- Turned by hand, then by wrench, this part raises a screw and wedges a grab pole against the ceiling.
- Screw: 1-5/16-12 UN, greased, passing right through.
- Below: an acetal washer, 34.2 mm inside, 45 mm outside, on which the part turns under load.
- Above: a loose plastic tube, 39 mm inside, 43 mm outside, rests on it.
- Tool: a flat open-ended wrench, 4 mm thick, made to suit.
- Load: 2,500 N of thrust at 17 N m; up to 4,100 N if the installer pulls hard.
- It sits at chest height beside a handle, so hands touch it.
- Visible, indoors, 30,000 a year.

A hexagon 44 mm across its flats fits the neighbours. Its end faces reach 44 mm, so the 43 mm cover sits fully on the top one and the lower one uses nearly the whole washer. There the pressure is 2,500 / 602 mm² = 4.2 MPa, or 6.8 MPa at a hard pull, low enough for acetal.

The height is 13 mm, or six turns of thread. Shear in them is about 4,100 / (π x 32 x 6.5) = 6 MPa, so soft C10C steel is enough. That steel can be formed on a nut former, which at this volume saves cutting a large bore from solid bar. Only the bore is machined and threaded. Zinc plating protects it.

Both ends are bevelled at 30° from the 44 mm circle, so no sharp corner meets a hand. About 9 mm of each flat's edge stays straight, twice what the wrench needs.

The model, in OpenSCAD:

```openscad
// Jack nut.

$fn = 96;

THREAD_D = 33.3;
NUT_AF = 44;
NUT_H = 13;  // six turns of thread, at 4 MPa in shear
NUT_BEVEL = 30;

eps = 0.01;

// Radius and height round the nut's turned faces, before the flats.
function nut_outline(bore, radius) =
    let (drop = (radius - NUT_AF / 2) * tan(NUT_BEVEL))
    [
        [bore / 2, 0],
        [NUT_AF / 2, 0],
        [radius, drop],
        [radius, NUT_H - drop],
        [NUT_AF / 2, NUT_H],
        [bore / 2, NUT_H]
    ];

module hexagon() {
    translate([0, 0, -eps])
        cylinder(d = NUT_AF / cos(30), h = NUT_H + 2 * eps, $fn = 6);
}

module nut() {
    intersection() {
        rotate_extrude()
            polygon(nut_outline(THREAD_D, 0.6 * NUT_AF));
        hexagon();
    }
}

nut();
```
